This plate closes the back of a robot's corner joint and gives the cables a place to be tied. Datum: the node's axis, with x toward a corner of the six-sided cage.

It is clamped between two aluminium discs, 104 mm across, by six M4 screws at 45 mm radius, at 30°, 90° and so on. Four ball joints press on it, one at the centre and three at 20 mm radius. Each pushes with up to 190 N on a spot 7 mm across, with a disc behind.

Cables of 4 to 6 mm leave 88 mm out along the same six directions, 14 mm to each side of them. Their ties are 2.5 × 1 mm. One node also has a toggle switch with an M6 bush at x = 84 mm, for a panel of up to 4 mm. The cage's sides are 143 mm from the axis. Its three spokes, 6 mm thick, cross the plate at 60°, 180° and 300°, 1 mm off its face. The robot tumbles, so expect knocks. Eight a year.

The plate is squeezed, knocked and full of holes, and must insulate the wiring. Polycarbonate takes knocks that would crack acrylic. At eight a year I rout it from 3 mm sheet, which also suits the switch's bush.

A joint's push gives 190 / 38.5 = 4.9 MPa on its 7 mm spot, which the sheet carries easily with a disc behind it.

The outline is a hexagon, 114 mm from centre to corner before its 8 mm rounding. Its flats lie 98.7 mm out, so about 9 mm of sheet remain outside the tie holes, and the cage's sides stay well clear. Its spokes pass only 1 mm from the sheet, so nothing may stand on the plate under them.

Each cable station has two 3.4 mm holes, 7.2 mm apart, so a tie loops round the bar between them. All twelve stations are drilled, and so is the 6.2 mm switch hole. One plate then fits every node. The six clamp holes are 4.5 mm, loose on their M4 screws.

The model, in FreeCAD:

```python
"""Inner plate."""

import math
import FreeCAD as App
import Part
from FreeCAD import Vector

PLATE_R, PLATE_T, PLATE_CORNER = 114, 3, 8  # centre to corner, thickness, rounding
M3_CLEAR, M4_CLEAR = 3.4, 4.5
DISC_SCREW_R = 45
SWITCH_AT, SWITCH_HOLE = Vector(84, 0, 0), 6.2
CABLE_TIE_T = 1
TIE_BAR_W = 6.2
STATION_R, STATION_Y = 88, 14
STATIONS = [
    App.Placement(Vector(0, 0, 0), App.Rotation(Vector(0, 0, 1), a))
    * App.Placement(Vector(STATION_R, side * STATION_Y, 0), App.Rotation())
    for a in range(30, 360, 60) for side in (-1, 1)]


def polar(r, angle, z=0):
    return Vector(r * math.cos(math.radians(angle)), r * math.sin(math.radians(angle)), z)


DISC_HOLES = [(polar(DISC_SCREW_R, 30 + 60 * k), M4_CLEAR) for k in range(6)]
INNER_PLATE_HOLES = DISC_HOLES + [(SWITCH_AT, SWITCH_HOLE)] + [
    (station.multVec(Vector(0, side * (TIE_BAR_W + CABLE_TIE_T) / 2, 0)), M3_CLEAR)
    for station in STATIONS for side in (-1, 1)]

corners = [polar(PLATE_R, 60 * k) for k in range(6)]
outline = Part.makePolygon(corners + corners[:1])
plate = Part.Face(outline).extrude(Vector(0, 0, PLATE_T))
plate = plate.makeFillet(PLATE_CORNER, [e for e in plate.Edges if e.BoundBox.ZLength > PLATE_T / 2])

holes = [Part.makeCylinder(d / 2, PLATE_T + 2, Vector(p.x, p.y, -1)) for p, d in INNER_PLATE_HOLES]
plate = plate.cut(holes)

result = plate
Part.show(result)
```
